This plate holds a palletizing robot's suction cups and leads the vacuum to them; 400 a year. Origin: the tool axis, on the plate's top.

Below: 20 cups with M6 stems, 6 mm long, at x = ±41 and ±123, y = 25 to -215 in steps of 60. Above: a thin lid, bonded and held by 14 M4 screws in the rim (x = ±143, y = 43 to -403 in steps of 111.5; x = ±57.2, y = 48 and -408), then two ejectors with ports at x = 0, y = -75 and -230, and M4 screws at x = 0, y = -58, -192, -213 and -347. The arm's extension has a 39.9 mm spigot that enters 2.5 mm, M6 threads at x = ±9, y = ±30, and a 6.1 mm hole at x = -27, y = 0, for a 6 mm dowel that is pressed into the plate. A hose bracket needs three M5 threads in the edge at x = 150, y = -245 and 28 either side.

Cartons weigh 20 kg. Either ejector must serve every cup. The plate rides 1.75 m from the shoulder, so each kilogram costs 17 Nm there.

Tubes to 20 cups would leak and snag, so the vacuum runs inside the plate. Channels 12 wide and 4 deep are milled in its top: one over each of the four rows of cups, and two across, one under each port. All are joined, so one ejector can serve every cup.

The plate is 10 mm 6061. Under the channels 6 mm is left, one diameter of thread for the cups' stems.

Weight decides the rest. The laser cuts eight windows, leaving ribs 20 mm wide round the channels, a 14 mm rim and a 10 mm spine for the ejectors' screws. That brings 3.8 kg down to about 1.5 and saves the shoulder some 40 Nm. The area under the extension has no windows, because the whole load enters there, with a 40 mm recess for the spigot.

The rim is just deep enough for the bracket's M5 threads, 10 mm long. Threads are cut in a jig.

CAD program (FreeCAD, mm):

```python
"""Gripper plate."""

import FreeCAD as App
import Part
from FreeCAD import Vector


PITCH = {3: 0.5, 4: 0.7, 5: 0.8, 6: 1, 8: 1.25, 10: 1.5, 12: 1.75, 16: 2}
CLEARANCE = {3: 3.4, 4: 4.5, 5: 5.5, 6: 6.6, 8: 9, 10: 11, 12: 13.5, 16: 17.5}
FLANGE_PILOT = 40
FLANGE_DOWEL = 6
EXTENSION_PILOT = 4
GRIPPER_SCREWS, GRIPPER_DOWEL_X = (18, 60), -27  # the screws go in from below, between the cups
GRIPPER_W, GRIPPER_NOSE, GRIPPER_TAIL, GRIPPER_T, GRIPPER_CORNER = 300, 415, 55, 10, 8
GRIPPER_LENGTH = GRIPPER_NOSE + GRIPPER_TAIL
GRIPPER_MID = (GRIPPER_TAIL - GRIPPER_NOSE) / 2
GRIPPER_RIM, GRIPPER_RIB, GRIPPER_SPINE, WINDOW_R = 14, 20, 10, 6
CHANNEL_W, CHANNEL_DEPTH = 12, 4  # vacuum channels in the ribs
CUP_PITCH = (82, 60)
CUP_COUNT = (4, 5)
CUP_THREAD = 6
CUPS_MID = GRIPPER_TAIL - CUP_PITCH[1] * CUP_COUNT[1] / 2
EJECTOR_YS = (-125, -280)
EJECTOR_SCREWS = 134
EJECTOR_PORT_AT = 50
HOSE_BRACKET = {"y": -245, "screws": 28}
UP, DOWN = Vector(0, 0, 1), Vector(0, 0, -1)
LEFT = Vector(-1, 0, 0)


def grid_of(xs, ys, z=0):
    return [Vector(x, y, z) for x in xs for y in ys]


def both(size, middle=0):
    """Two places, size apart."""
    return middle - size / 2, middle + size / 2


def row(pitch, count, middle=0):
    return [middle + pitch * (k - (count - 1) / 2) for k in range(count)]


def plain(points, along, d, depth):
    return [Part.makeCylinder(d / 2, depth, p, along) for p in points]


def clear(points, along, screw, wall):
    """Clearance holes through a wall."""
    return plain(points, along, CLEARANCE[screw], wall + 0.5)


def tapped(points, along, screw, depth, through=False):
    """Tapped holes: blind with depth of thread, or through a wall of that depth."""
    pitch = PITCH[screw]
    if through:
        return plain(points, along, screw, depth + 2 * pitch)
    r = round(screw - pitch + 0.01, 1) / 2
    holes = []
    for p in points:
        thread = Part.makeCylinder(screw / 2, depth, p, along)
        drill = Part.makeCylinder(r, 2 * pitch, p + along * depth, along)
        tip = Part.makeCone(r, 0, 0.6 * r, p + along * (depth + 2 * pitch), along)
        holes.append(thread.multiFuse([drill, tip]).removeSplitter())
    return holes


def gripper_screws(z):
    return grid_of(both(GRIPPER_SCREWS[0]), both(GRIPPER_SCREWS[1]), z)


def cup_rows():
    return row(CUP_PITCH[0], CUP_COUNT[0]), row(CUP_PITCH[1], CUP_COUNT[1], CUPS_MID)


def cup_places(z):
    return grid_of(*cup_rows(), z)


def lid_screws(z):
    x, y = GRIPPER_W - GRIPPER_RIM, GRIPPER_LENGTH - GRIPPER_RIM
    return grid_of(both(x), row((y - 10) / 4, 5, GRIPPER_MID), z) + grid_of(both(x / 2.5), both(y, GRIPPER_MID), z)


def ejector_screws(z):
    return [Vector(0, y, z) for middle in EJECTOR_YS for y in both(EJECTOR_SCREWS, middle)]


def ejector_ports():
    return [y + EJECTOR_PORT_AT for y in EJECTOR_YS]


def bracket_screws(x):
    """In the plate's edge."""
    return grid_of([x], row(HOSE_BRACKET["screws"], 3, HOSE_BRACKET["y"]), -GRIPPER_T / 2)


def gripper_channels():
    """One channel over each row of cups, and one across under each ejector's port."""
    (xs, ys), ports = cup_rows(), ejector_ports()
    r = CHANNEL_W / 2
    along = [Part.makeBox(CHANNEL_W, ys[-1] - ports[-1], CHANNEL_DEPTH, Vector(x - r, ports[-1], -CHANNEL_DEPTH)) for x in xs]
    across = [Part.makeBox(xs[-1] - xs[0], CHANNEL_W, CHANNEL_DEPTH, Vector(xs[0], y - r, -CHANNEL_DEPTH)) for y in ports]
    # round ends and outer corners
    round_at = grid_of(xs, [ys[-1]]) + grid_of([xs[0], xs[-1]], [ports[-1]])
    ends = plain(round_at, DOWN, CHANNEL_W, CHANNEL_DEPTH)
    return along[0].multiFuse(along[1:] + across + ends).removeSplitter()


def gripper_windows():
    """(xs, ys) of the windows on one side of the spine; the pad under the extension stays solid."""
    half, (inner, outer), (rear, front) = GRIPPER_RIB / 2, cup_rows()[0][2:], ejector_ports()
    near, far = (GRIPPER_SPINE / 2, inner - half), (inner + half, outer - half)
    return [(far, (rear + half, GRIPPER_TAIL - GRIPPER_RIM)), (near, (front + half, rear - half)), (far, (front + half, rear - half)),
            ((GRIPPER_SPINE / 2, GRIPPER_W / 2 - GRIPPER_RIM), (GRIPPER_RIM - GRIPPER_NOSE, front - half))]


def panel(u, v, corner):
    """A block as thick as the plate between two values on x and y, with rounded corners."""
    block = Part.makeBox(abs(u[1] - u[0]), abs(v[1] - v[0]), GRIPPER_T, Vector(min(u), min(v), -GRIPPER_T))
    return block.makeFillet(corner, [e for e in block.Edges if e.BoundBox.ZLength > GRIPPER_T / 2])


def make_gripper_plate():
    """Its top is at z = 0, and the tool's axis at the origin."""
    plate = panel(both(GRIPPER_W), (-GRIPPER_NOSE, GRIPPER_TAIL), GRIPPER_CORNER)
    plate = plate.cut([panel([side * x for x in xs], ys, WINDOW_R) for xs, ys in gripper_windows() for side in (-1, 1)])
    plate = plate.cut(gripper_channels())
    plate = plate.cut(Part.makeCylinder(FLANGE_PILOT / 2, EXTENSION_PILOT, Vector(0, 0, 0), DOWN))
    holes = tapped(cup_places(-GRIPPER_T), UP, CUP_THREAD, GRIPPER_T - CHANNEL_DEPTH, through=True)
    holes += tapped(lid_screws(0) + ejector_screws(0), DOWN, 4, GRIPPER_T, through=True)
    holes += clear(gripper_screws(0), DOWN, 6, GRIPPER_T)
    holes += plain([Vector(GRIPPER_DOWEL_X, 0, 0)], DOWN, FLANGE_DOWEL, GRIPPER_T + 2)
    holes += tapped(bracket_screws(GRIPPER_W / 2), LEFT, 5, 10)
    return plate.cut(holes).removeSplitter()


result = make_gripper_plate()
Part.show(result)
```
